In an air-driven vane actuator, the divider is the fixed wall that keeps supply air from exhaust air, in a ring-shaped chamber of 18 mm bore, 8.8 mm hub and 11 mm length. Taking the chamber's middle as datum, it is located by 2.5 mm holes, 1.8 mm deep, in both end walls, 6.7 mm from the axis; it carries a rubber frame seal of 1.2 x 1.2 mm section with 3.8 mm eyes at those holes; and air enters through the bore 3 mm forward of the middle, 4.25 mm to either side of the divider's centre plane, and must pass freely to its own side. The pressure difference reaches 1.05 MPa, the hub turns against the seal, and the yearly need is 6,000.

A shape with pins, wings and a groove all round is best moulded, and PBT with 30% glass stays stiff and stable in greasy air.

Proof pressure pushes with 1.05 × 4.6 × 11 = 53 N, or 27 N on each pin. The pins are 2.4 mm thick. Their bending stress is 20 to 33 MPa, depending on how deep in the hole they bear, which the resin takes for a short test.

The body clears the bore and end walls by at least 0.2 mm and the hub by 0.25, so only rubber meets bore and hub. The groove floor leaves 1.0 mm for the 1.2 mm seal, a 17% squeeze, and its 1.9 mm width gives the rubber room to bulge. Wings 8.6 mm wide put material round the 4.4 mm eye pockets. They stop about 1.1 mm short of the bore, so air runs over them into its chamber.

The mould parts in the middle, across the two long grooves. These are moulded with stock and milled, so no flash crosses the seal.

CAD program (build123d, mm):

```python
"""Divider. Origin in the chamber's middle; drafted both ways from there. As moulded, it has stock on the long grooves' floors and flanks."""

from math import radians, tan
from build123d import *

EDGE = 0.3  # edge break and lead-in
DRAFT = 0.75
SLOPE = tan(radians(DRAFT))
CHAMBER_D, CHAMBER_L, CHAMBER_R = 18, 11, 0.8
MOUTH_D, MOUTH_L = 18.6, 1  # each half's lead-in; vane lip and divider seal swell to fill the two at the seam
HUB_D = 8.8
DIVIDER_PLAY, DIVIDER_HUB_GAP, DIVIDER_ROOT_W, DIVIDER_LAND_W = 0.2, 0.25, 2.8, 5.6
WING_W, WING_FROM, WING_TO, WING_BACK = 8.6, 5.7, 6.6, 7.7  # the wings stop short of the bore, so that air passes
DIVIDER_PIN_D, DIVIDER_PIN_H, DIVIDER_PIN_R = 2.4, 1.6, (CHAMBER_D + HUB_D) / 4  # 27 N and 20 to 33 MPa in each at proof pressure
FRAME_T = 1.2
GROOVE_W = 1.9
EYE_POCKET_D = 4.4
FRAME_SQUEEZE, FRAME_HUG = 0.15, 0.05  # against the chamber and against the groove's floor: 17% together
FRAME_SPAN, FRAME_L = (CHAMBER_D - HUB_D) / 2 + 2 * FRAME_SQUEEZE, CHAMBER_L + 2 * FRAME_SQUEEZE
GROOVE_DEPTH = FRAME_T - FRAME_HUG  # from the seal's outside; the two long grooves are milled, so that no flash crosses them


def half_section(points, rounded=(), radius=CHAMBER_R):
    """A sketch to revolve about z, from (radius, z) corners; those named are rounded."""
    with BuildSketch(Plane.XZ) as sketch:
        with BuildLine():
            Polyline(*points, close=True)
        make_face()
        for corner in rounded:
            fillet(sketch.vertices().sort_by_distance(corner)[0], radius)
    return sketch.sketch


def rearward(outline):
    return [(r, -z) for r, z in outline]


def chamber_section(plane, inner, beyond):
    """The chamber's outline in a radial plane, from the inner radius outward, and so far beyond its walls."""
    wall, end = CHAMBER_D / 2 + beyond, CHAMBER_L / 2 + beyond
    half = [(inner, end), (wall, end), (wall, MOUTH_L)]
    with BuildSketch(plane) as outline:
        Polygon(*rearward(half), (MOUTH_D / 2 + beyond, 0), *half[::-1], align=None)
        fillet([outline.vertices().sort_by_distance((wall, z))[0] for z in (-end, end)], CHAMBER_R + beyond)
    return outline.sketch


def seal_frame(width, thick, eye, stock=0):
    """The divider seal's shape: a frame in the radial plane, with an eye round each pin. Stock thins its long sides from within."""
    with BuildPart() as frame:
        extrude(chamber_section(Plane.YZ, HUB_D / 2 - FRAME_SQUEEZE, FRAME_SQUEEZE), amount=width / 2, both=True)
        with Locations((0, DIVIDER_PIN_R)):
            Box(2 * width, FRAME_SPAN - 2 * (thick - stock), FRAME_L - 2 * thick, mode=Mode.SUBTRACT)
        with Locations(*[(0, DIVIDER_PIN_R, end * (FRAME_L - thick) / 2) for end in (-1, 1)]):
            Cylinder(eye / 2, thick)
            Cylinder(DIVIDER_PIN_D / 2, thick, mode=Mode.SUBTRACT)
    return frame.part


stock = 0

inner, outer, half = HUB_D / 2 + DIVIDER_HUB_GAP, CHAMBER_D / 2 - DIVIDER_PLAY, CHAMBER_L / 2 - DIVIDER_PLAY
lean = half * SLOPE
flank = [(DIVIDER_ROOT_W / 2, inner - 0.8), (WING_W / 2, WING_FROM), (WING_W / 2, WING_TO),
         (DIVIDER_LAND_W / 2, WING_BACK), (DIVIDER_LAND_W / 2, outer + 1)]
with BuildPart() as divider:
    with BuildSketch():
        Polygon(*flank, *[(-x, y) for x, y in flank[::-1]], align=None)
    extrude(amount=half)
    draft(divider.faces().filter_by(Axis.Z, reverse=True), Plane.XY, DRAFT)
    corner = (outer - lean, half)
    revolve(half_section([(inner, 0), (outer, 0), corner, (inner + lean, half)], [corner]), Axis.Z, mode=Mode.INTERSECT)
    with Locations((0, DIVIDER_PIN_R, 0)):
        Cylinder(DIVIDER_PIN_D / 2, half + DIVIDER_PIN_H, align=(Align.CENTER, Align.CENTER, Align.MIN))
    chamfer(divider.edges().sort_by(Axis.Z)[-1], EDGE)
    mirror(about=Plane.XY)
    add(seal_frame(GROOVE_W - 2 * stock, GROOVE_DEPTH, EYE_POCKET_D, stock), mode=Mode.SUBTRACT)

result = divider.part
```
